On each side of the thigh, a therapy splint has a straight member from the knee hinge to a link near the hip. It also carries one side of the thigh's tray. Measure from the knee axis toward the hip.

- Knee plate, 5 thick: two fingers with 22.1 between them take the member's end from 28 to 42. A round cap of radius 27 surrounds the hinge.
- Strap clip at 175, 45 long: a square-cornered saddle, 22 wide, that must not turn.
- Link journal at 219, pointing outward: a flat Ø22 shoulder, with an Ø10 spigot 22 long behind it.
- Load from the tray: up to 100 N downward at 175, carried at the knee and at the journal.
- The end near the hip must be closed and smooth to the touch.
- Cleaned daily; 800 a year.

The clip and the knee plate both ask for 22 mm, but they leave the section open. I take square tube, 22 × 22 × 1.5, in stainless. Its side is flat for 18 mm between the rounded corners and gives the journal's Ø22 shoulder a broad seat, where a round tube would touch along a line only, and it cannot turn in the clip.

The stress is low. 100 N at 175 on a 219 mm span gives 3.5 N·m, and over 754 mm³, with the corners rounded, that is under 5 MPa. The wall is there for welding and for handling knocks.

The tube is sawn to 211 mm, from 28 to 239. The knee end clears the cap by 1 mm and fills the plate's fingers. The other end runs 20 mm past the journal, which leaves metal round the hole and room for a push-in plug. One Ø10.1 hole through both walls takes the spigot, so it can be welded on each side. Saw and drill are all it needs before welding and polishing.

The part in build123d (millimetres):

```python
"""Thigh rail."""

from build123d import *

STUB_AT = 219
RAIL_D = 22
RAIL_FROM = 28
THIGH_WALL = 1.5
THIGH_TO = STUB_AT + 20
STUB_SPIGOT = 10

with BuildPart() as rail:
    with BuildSketch(Plane.XZ.offset(-RAIL_FROM)):
        RectangleRounded(RAIL_D, RAIL_D, THIGH_WALL + 0.5)
        RectangleRounded(RAIL_D - 2 * THIGH_WALL, RAIL_D - 2 * THIGH_WALL, 0.5, mode=Mode.SUBTRACT)
    extrude(amount=RAIL_FROM - THIGH_TO)
    with Locations(Plane.YZ * Pos(STUB_AT, 0)):
        Hole(STUB_SPIGOT / 2 + 0.05, RAIL_D)

result = rail.part
```
